The bending part of a robot's wrist, which carries the tool's reducer. Datum: wrist centre; y along the bend axis, x toward the tool.

1. It swings ±130° round a knuckle 138 mm across, between y −104 and 80, whose neck is 90 mm high.
2. Drive, y −104: pilot 40, ten M8 on 80, in two opposite groups of five. Screws enter from outside through a 104 mm cap seated at y −138. Peak 433 Nm.
3. Far side: ball bearing 90 × 10, at y 92 to 102.
4. Cross shaft at x 99.5, parallel to y: housing spigot 45, flange 70 seated at y 90, four M5 on 57.
5. Tool reducer, seated at x 160: body 96, sixteen M5 on 113.
6. Belt cover on y 102: eight M5, and one M5 for an idler at x 51.75, z −34.
7. Gears in oil, belt dry; up to 70 °C.
8. 1,500 a year; light.
9. Zeroing gauge: M8 at x 66, z 0, seated at y −140 and put in from outside; its pin passes through the wall to a notch in the drive's case.

Two cheeks hold the knuckle, so the far bearing shares the load with the drive's own. A356 aluminium keeps it light, and sand cores form the mouth and the gear room.

The mouth has a radius of 72 mm, 3 mm clear of the knuckle, and is cut away above and below for the neck at ±130° with 2° to spare. The gear room lies just ahead of it, round the cross shaft. Only 4 mm of metal parts the two, the price of a short wrist.

At 70 °C aluminium outgrows the steel bearing by about 0.04 mm on 90, so that seat is bored roughly as much under size, to keep the bearing from coming loose.

The belt side is milled as one flat at y 102, with the cross shaft's flange sunk 12 mm into it, clear of the belt. Two plugged ports near the front fill, vent and drain the gear room.

The model, in CadQuery:

```python
"""Fork."""

import math
import cadquery as cq

HAND = 185
RANGE = {"A5": (-130, 130)}
STOCK = 3  # machining stock
EDGE = 0.5  # lead-in chamfer
WARM = 0.0005
PITCH = {3: 0.5, 4: 0.7, 5: 0.8, 6: 1, 8: 1.25, 10: 1.5, 12: 1.75, 16: 2, 20: 2.5}
CLEAR = {3: 3.4, 4: 4.5, 5: 5.5, 6: 6.6, 8: 9, 10: 11, 12: 13.5, 16: 17.5, 20: 22}
X, Y, Z = cq.Vector(1, 0, 0), cq.Vector(0, 1, 0), cq.Vector(0, 0, 1)


class Cut:
    """Round machined features that enter a face; the plane's z points out of the metal."""

    def __init__(self, kind, at, d, depth=0, spots=((0, 0),), above=0, through=False, fine=0):
        self.kind = kind  # skim (an open face), face, bore, seat (a bore with a fit), clear, tap, drill
        self.at = at
        self.d = d  # diameter, or the screw's size for clear and tap
        self.depth = depth
        self.spots = spots
        self.above = above  # metal that stands over the plane
        self.through = through
        self.fine = fine  # the pitch of a fine thread

    @property
    def pitch(self):
        return self.fine or PITCH[self.d]


def polar(r, angle):
    return r * math.cos(math.radians(angle)), r * math.sin(math.radians(angle))


def ring(circle, count, start=0.0):
    return [polar(circle / 2, start + 360 * k / count) for k in range(count)]


def groups(circle, middles, count, step):
    return [polar(circle / 2, middle + step * (k - (count - 1) / 2)) for middle in middles for k in range(count)]


def box(x0, x1, y0, y1, r=0):
    return [(x0, y0, r), (x1, y0, r), (x1, y1, r), (x0, y1, r)]


def facing(way, x=0, y=0, z=0):
    """The plane through a point that looks along an axis. Its x is the piece's x, or its y on a plane that looks along x."""
    return cq.Plane((x, y, z), Y if way.x else X, way)


def warm(d):
    """A bearing's seat in aluminium, which still grips at 70 C."""
    return round(d * (1 - WARM), 2)


class Wave:
    """Strain wave unit with a crossed roller bearing: output face on z = 0, input toward +z."""

    def __init__(self, flange_z, spigot, output, pilot, case_spots, spots):
        self.flange_z = flange_z
        self.spigot = spigot
        self.output = output
        self.pilot = pilot
        self.case_spots = case_spots
        self.spots = spots


A5_GEAR = Wave((4, 42), 105, 100, 40, ring(124, 12, 15), groups(80, (0, 180), 5, 24))
A6_GEAR = Wave((5, 13), 96, 78, 30, ring(113, 16, 11.25), ring(63, 6, 15))
TAPER_D = 16  # thread's major diameter, midway along
TAPER_PITCH = 1.5  # thread pitch
TAPER_L = 10  # length


def taper_port(at, d, depth):
    """Oil port for a DIN 906 plug M16 x 1.5, which seals in its thread and needs no machined face."""
    return [Cut("drill", at, TAPER_D + 1, 3), Cut("tap", at, TAPER_D, TAPER_L + 3, fine=TAPER_PITCH), Cut("drill", at, d, depth)]


def spot_thread(at, above=STOCK):
    return [Cut("face", at, 20, above=above), Cut("tap", at, 8, 9)]


def gauge_seat(at, wall, above=STOCK):
    """The gauge's pin goes through the wall, and drops into the next link's notch at the angle where the axis is zeroed."""
    return [*spot_thread(at, above), Cut("drill", at, 6.5, wall, through=True)]


CROSS, CHEEK_FACE = 99.5, 102  # the second cross shaft from A5; the face under the belt cover
A5_FACE, KNUCKLE_END = -104, 80
TRUNNION_SPOTS = ring(57, 4, 45)
TRUNNION_D = 70
TRUNNION_SEAT = 45
FORK_TOP, FORK_R, MOUTH, MOUTH_R, NECK_ROOM, NOSE = -150, 68, (A5_FACE, KNUCKLE_END + 3), 72, 46.5, 126
A6_FACE = HAND - 12
A6_SEAT = A6_FACE - A6_GEAR.flange_z[1]
COVER_END_R = 52
FORK_ROWS = [(FORK_TOP - 4, 48, 84, 13), (-147, 58, 90, 25), (-135, 65, 95, 36), (-118, 68, 98, 44), (-96, 68, 99, 50), (-68, 68, 99, 54), (-35, 68, 98, 56), (0, 68, 97, 56), (36, 68, 97, 56),
             (72, 68, 98, 55), (CHEEK_FACE + STOCK + 1, FORK_R, CROSS, COVER_END_R)]
MOUTH_BEVEL = [(42, (46, MOUTH[0] + 2, MOUTH[1] - 4, 12, 12)), (74, (112, MOUTH[0] - 10, MOUTH[1] + 2, 76, 30))]  # the mouth flares on both sides: z; its front, top and bottom, and two radii
DIMPLE_AT, DIMPLE = cq.Plane((141, -104, -18), (0.3, 1, 0), (1, -0.3, -0.45)), [(-25, -21, 9), (34, -12, 9), (34, 12, 9), (-25, 21, 9)]
CAP, CAP_SEAT = 106, FORK_TOP + 12
CHEEK = facing(Y, 0, CHEEK_FACE)
IDLER = (CROSS / 2, 34)
IDLER_THROW = 2
IDLER_SCREW = (IDLER[0] + IDLER_THROW, IDLER[1])
BELT_COVER_SPOTS = [polar(FORK_R - 11, a) for a in (90, 150, 210, 270)] + [(CROSS + x, y) for x, y in (polar(COVER_END_R - 10, a) for a in (-85, -30, 30, 85))]
A5_GAUGE_AT, A6_PORTS = facing(-Y, 66, FORK_TOP + 10), [facing(Z, CROSS + 24, y, 54) for y in (-58, 48)]
FORK_CUTS = [
    Cut("skim", facing(Y, CROSS / 2 - 10, CHEEK_FACE), 260, above=STOCK), Cut("seat", CHEEK, warm(90), 10), Cut("tap", CHEEK, 5, 12, [*BELT_COVER_SPOTS, IDLER_SCREW]),
    Cut("bore", CHEEK, TRUNNION_D + 1, 12, [(CROSS, 0)]), Cut("seat", facing(Y, CROSS, CHEEK_FACE - 12), TRUNNION_SEAT, 26), Cut("tap", facing(Y, CROSS, CHEEK_FACE - 12), 5, 11, TRUNNION_SPOTS),
    Cut("bore", facing(-Y, 0, FORK_TOP), CAP, CAP_SEAT - FORK_TOP, above=1), Cut("seat", facing(-Y, 0, CAP_SEAT), A5_GEAR.pilot, A5_FACE - CAP_SEAT + STOCK, through=True),
    Cut("clear", facing(-Y, 0, CAP_SEAT), 8, A5_FACE - CAP_SEAT + STOCK, A5_GEAR.spots), *gauge_seat(A5_GAUGE_AT, A5_FACE - A5_GAUGE_AT.origin.y - 1, 11), *[c for at in A6_PORTS for c in taper_port(at, 10, 48)],
    Cut("face", facing(X, A6_SEAT), NOSE + 8, above=STOCK), Cut("seat", facing(X, A6_SEAT), A6_GEAR.spigot, 25), Cut("tap", facing(X, A6_SEAT), 5, 14, A6_GEAR.case_spots)]


def rounded(corners):
    """Start, middle and end of each corner (x, y, radius) of an outline; a sharp corner has no middle."""
    out = []
    for k, (x, y, *r) in enumerate(corners):
        p = cq.Vector(x, y)
        if not any(r):
            out.append((p, None, p))
            continue
        a, b = ((cq.Vector(*corners[n % len(corners)][:2]) - p).normalized() for n in (k - 1, k + 1))
        half = a.getAngle(b) / 2
        out.append((p + a * (r[0] / math.tan(half)), p + (a + b).normalized() * (r[0] / math.sin(half) - r[0]), p + b * (r[0] / math.tan(half))))
    return out


def outline(corners, at=cq.Plane.XY(), z=0):
    """A closed wire of lines with rounded corners, at a height over a plane."""
    points = rounded(corners)
    path = cq.Workplane(at).workplane(offset=z).moveTo(points[0][0].x, points[0][0].y)
    for k, (start, middle, end) in enumerate(points):
        if k:
            path = path.lineTo(start.x, start.y)
        if middle is not None:
            path = path.threePointArc(middle, end)
    return path.close()


def teardrop(x0, r0, x1, r1, at):
    """A closed wire of two circles on the x axis and their tangents."""
    angle = math.degrees(math.acos((r0 - r1) / (x1 - x0)))
    a, b, c, d = ((x + polar(r, s * angle)[0], polar(r, s * angle)[1]) for x, r, s in ((x0, r0, 1), (x0, r0, -1), (x1, r1, -1), (x1, r1, 1)))
    return cq.Workplane(at).moveTo(*a).threePointArc((x0 - r0, 0), b).lineTo(*c).threePointArc((x1 + r1, 0), d).close()


def spun(profile, at=cq.Plane.XY()):
    """The solid that a profile of (diameter, z, corner radius) sweeps about a plane's z."""
    side = cq.Plane(at.origin, at.xDir, at.yDir * -1)
    return outline([(d / 2, *rest) for d, *rest in profile], side).revolve(360, (0, 0, 0), (0, 1, 0))


def boss(d, z0, z1, at):
    """A round boss or hole from z0 to z1 over a plane."""
    return cq.Workplane(at).workplane(offset=z0).circle(d / 2).extrude(z1 - z0)


def inset(corners, by):
    """An anticlockwise, convex outline, moved inward."""
    out = []
    for k, (x, y, r) in enumerate(corners):
        p = cq.Vector(x, y)
        a, b = (p - cq.Vector(*corners[k - 1][:2])).normalized(), (cq.Vector(*corners[(k + 1) % len(corners)][:2]) - p).normalized()
        q = p + Z.cross(a + b) * (by / (1 + a.dot(b)))
        out.append((q.x, q.y, max(r - by, 1)))
    return out


def drafted(corners, z0, z1, at, draft):
    tip = inset(corners, abs(z1 - z0) * math.tan(math.radians(draft)))
    return cq.Workplane(obj=cq.Solid.makeLoft([outline(corners, at, z0).val(), outline(tip, at, z1).val()], True))


def machine(body, cuts):
    """Takes faces, bores and holes off a piece."""
    for c in cuts:
        top, d = c.above, CLEAR[c.d] if c.kind == "clear" else c.d
        profile = [(0, top), (d, top), (d, -c.depth), (0, -c.depth)]
        if c.kind == "seat":
            profile[1:2] = [(d + 2 * EDGE, top), (d, -EDGE)]
        if c.kind == "tap":
            drill, end = round(d - c.pitch + 0.01, 1), c.depth + 2.5 * c.pitch
            profile[-1:] = [(drill, -c.depth), (drill, -end), (0, -end - 0.3 * drill)]
        if c.kind == "drill" and not c.through:
            profile[-1] = (0, -c.depth - 0.3 * d)
        one = spun(profile).val()
        body = body.cut(cq.Workplane(c.at).pushPoints(c.spots).eachpoint(lambda loc: one.moved(loc), True))
    return body


def fork_skin():
    skin = cq.Workplane(obj=cq.Solid.makeLoft([teardrop(0, r, x, front, facing(Y, 0, y)).val() for y, r, x, front in FORK_ROWS]))
    skin = skin.intersect(outline(box(-90, 200, FORK_TOP, CHEEK_FACE + STOCK)).extrude(80, both=True, taper=1.1))
    skin = skin.union(spun([(0, 112), (NOSE - 30, 112), (NOSE, 130, 6), (NOSE, A6_SEAT + STOCK), (0, A6_SEAT + STOCK)], facing(X)))
    for at in A6_PORTS:
        skin = skin.union(spun([(0, -20), (28, -20), (28 - 2 * 20 * math.tan(math.radians(4)), 0), (0, 0)], at))
    return skin


def fork_room():
    room = boss(2 * MOUTH_R, MOUTH[0] - 2, MOUTH[1], facing(Y))
    room = room.union(outline(box(-100, 10, MOUTH[0] - 2, MOUTH[1]), z=-90).extrude(180))
    for side in (1, -1):  # room for the neck, to 2 degrees beyond both ends of A5
        x, z = polar(1, -side * (178 - RANGE["A5"][1]))
        room = room.union(outline(box(MOUTH[0] - 2, MOUTH[1], -NECK_ROOM, NECK_ROOM, 44), cq.Plane((0, 0, 0), Y, (x, 0, z))).extrude(170))
        bevel = [outline([(-100, top, 0), (front, top, upper), (front, bottom, lower), (-100, bottom, 0)], z=side * z).val() for z, (front, top, bottom, upper, lower) in MOUTH_BEVEL]
        room = room.union(cq.Workplane(obj=cq.Solid.makeLoft(bevel, True)))
    room = room.cut(boss(A5_GEAR.output + 4, MOUTH[0] - 5, MOUTH[0] + 2, facing(Y)))  # the pad for the A5 output
    room = room.union(boss(80, 0, 120, facing(Y)))
    room = room.union(spun([(0, -84), (46, -84, 12), (47, 66), (38, 66), (38, 120), (0, 120)], facing(Y, CROSS)))  # the A6 gear room
    room = room.union(boss(48, CROSS, 180, facing(X)))
    return room.union(drafted(DIMPLE, 6, -11, DIMPLE_AT, draft=20))


fork = fork_skin().cut(fork_room())
fork = fork.cut(boss(A5_GEAR.output + 10, MOUTH[0], MOUTH[0] + 5, facing(Y)))
fork = machine(fork, FORK_CUTS)

result = fork
```
